One end of a 2.3 m cleaning brush needs a shaft end that carries it in its bearing and takes the drive. Distances are from the inner face of the robot's 5 mm end plate. Inward, the bearing's inner ring (bore 15) ends at 19 mm. The brush's stainless tube, 30 mm outside and bored to 27.5 for 25 mm, starts at 23 mm. A 6 mm bolt crosses it at 31 mm and drives the bristle strip. Outward, the shaft passes a slot 17 mm wide. A chain sprocket of 12 mm bore, with a keyway for a 4 x 4 x 16 key, sits from 21.35 to 41.35 mm and must be held there. It brings 2.1 N m, 4 at its peak, at 300 rpm; the chain then pulls with 175 N, 24 mm out. The joint with the tube is permanent. Rain and dust. 300 a year.

The piece is welded into a stainless tube, so I choose 304 and not a free-cutting grade, whose sulphur makes welds crack. It is turned between centres, which keeps plug, bearing seat and sprocket seat in line.

From the inside out: a 27.4 mm plug, 22 mm long, enters the tube, and a 30 mm rim meets the tube's end, where the weld runs all round. A 19 mm collar stops the bearing's ring. The shaft is 15 mm through bearing and slot, then steps down to 12 at 21.35 mm, and the sprocket stands against that step. The shaft ends at 41 mm, 0.35 short of the sprocket, so a washer and an M4 screw in the tapped end really clamp it.

The chain's peak pull bends the shaft at the bearing's middle by 175 x 30.5 = 5.3 N m, only 16 MPa. The keyway is 2.5 mm deep. The 6.6 mm cross hole is drilled together with the tube.

CAD program (FreeCAD, mm):

```python
"""Brush drive journal."""

import FreeCAD as App
import Part
from FreeCAD import Vector

CLEAR = {3: 3.4, 4: 4.5, 5: 5.5, 6: 6.6, 8: 9, 10: 10.5}
TAP_DRILL = {3: 2.5, 4: 3.3, 5: 4.2, 6: 5, 8: 6.8, 12: 10.5, 16: 14.5}
STUB_D = 15
STUB_END = 41
STUB_COLLAR_D = 19
STUB_PLAY = 0.02
BRUSH_CORE_D = 30
BRUSH_CORE_END = -23
CORE_BORE = 27.5
PLUG_PLAY = 0.1
PLUG_END = -45
JOURNAL_RIM_Z = -21
BRUSH_CROSS_Z = -31
UNIT_H = 19
TOOTH_W = 5.3
CHAIN_Z = 24
SPROCKET_BORE = 12
SPROCKET_SEAT = CHAIN_Z - TOOTH_W / 2
SPROCKET_KEY = (4, 16)
SPROCKET_KEY_Z = 31.5
SPROCKET_KEY_SUNK = 2.5
END_TAP_DEEP = 12
END_DRILL_DEEP = 15


def half_section(points):
    """Face of a round piece's (radius, z) outline, ready to revolve about z."""
    corners = [Vector(r, 0, z) for r, z in points]
    return Part.Face(Part.makePolygon(corners + [corners[0]]))


def solid_of(outline):
    """Half section of a solid round piece."""
    return half_section([(0, outline[0][1]), *outline, (0, outline[-1][1])])


EDGE = 0.5
STUB_R = STUB_D / 2
SEAT_R = (STUB_D - STUB_PLAY) / 2
NOSE_R = (SPROCKET_BORE - STUB_PLAY) / 2
PLUG_R = (CORE_BORE - PLUG_PLAY) / 2
SPROCKET_END = [(NOSE_R - EDGE, STUB_END), (NOSE_R, STUB_END - EDGE), (NOSE_R, SPROCKET_SEAT), (SEAT_R - 0.3, SPROCKET_SEAT), (SEAT_R, SPROCKET_SEAT - 0.3)]
JOURNAL_RIM = [(BRUSH_CORE_D / 2 - EDGE, JOURNAL_RIM_Z), (BRUSH_CORE_D / 2, JOURNAL_RIM_Z - EDGE)]
JOURNAL_PLUG = [(BRUSH_CORE_D / 2, BRUSH_CORE_END), (PLUG_R, BRUSH_CORE_END), (PLUG_R, PLUG_END + 2 * EDGE), (PLUG_R - 2 * EDGE, PLUG_END)]
DRIVE_JOURNAL = SPROCKET_END + [(SEAT_R, -UNIT_H), (STUB_COLLAR_D / 2, -UNIT_H), (STUB_COLLAR_D / 2, JOURNAL_RIM_Z), *JOURNAL_RIM]


def keyway(r, z, width, length, sunk):
    """Face of a closed keyway's floor, on the +x side of a shaft."""
    x = r - sunk
    w = width / 2
    s = (length - width) / 2
    a, b = Vector(x, -w, z - s), Vector(x, -w, z + s)
    c, d = Vector(x, w, z + s), Vector(x, w, z - s)
    return Part.Face(Part.Wire([
        Part.LineSegment(a, b).toShape(),
        Part.Arc(b, Vector(x, 0, z + length / 2), c).toShape(),
        Part.LineSegment(c, d).toShape(),
        Part.Arc(d, Vector(x, 0, z - length / 2), a).toShape(),
    ]))


journal = solid_of(DRIVE_JOURNAL + JOURNAL_PLUG).revolve(Vector(0, 0, 0), Vector(0, 0, 1), 360)
journal = journal.cut(keyway(SPROCKET_BORE / 2, SPROCKET_KEY_Z, *SPROCKET_KEY, SPROCKET_KEY_SUNK).extrude(Vector(STUB_R, 0, 0)))
journal = journal.cut(Part.makeCylinder(4 / 2, END_TAP_DEEP, Vector(0, 0, STUB_END), Vector(0, 0, -1)))
journal = journal.cut(Part.makeCylinder(TAP_DRILL[4] / 2, END_DRILL_DEEP, Vector(0, 0, STUB_END), Vector(0, 0, -1)))
journal = journal.cut(Part.makeCylinder(CLEAR[6] / 2, BRUSH_CORE_D, Vector(-BRUSH_CORE_D / 2, 0, BRUSH_CROSS_Z), Vector(1, 0, 0)))

result = journal
Part.show(result)
```
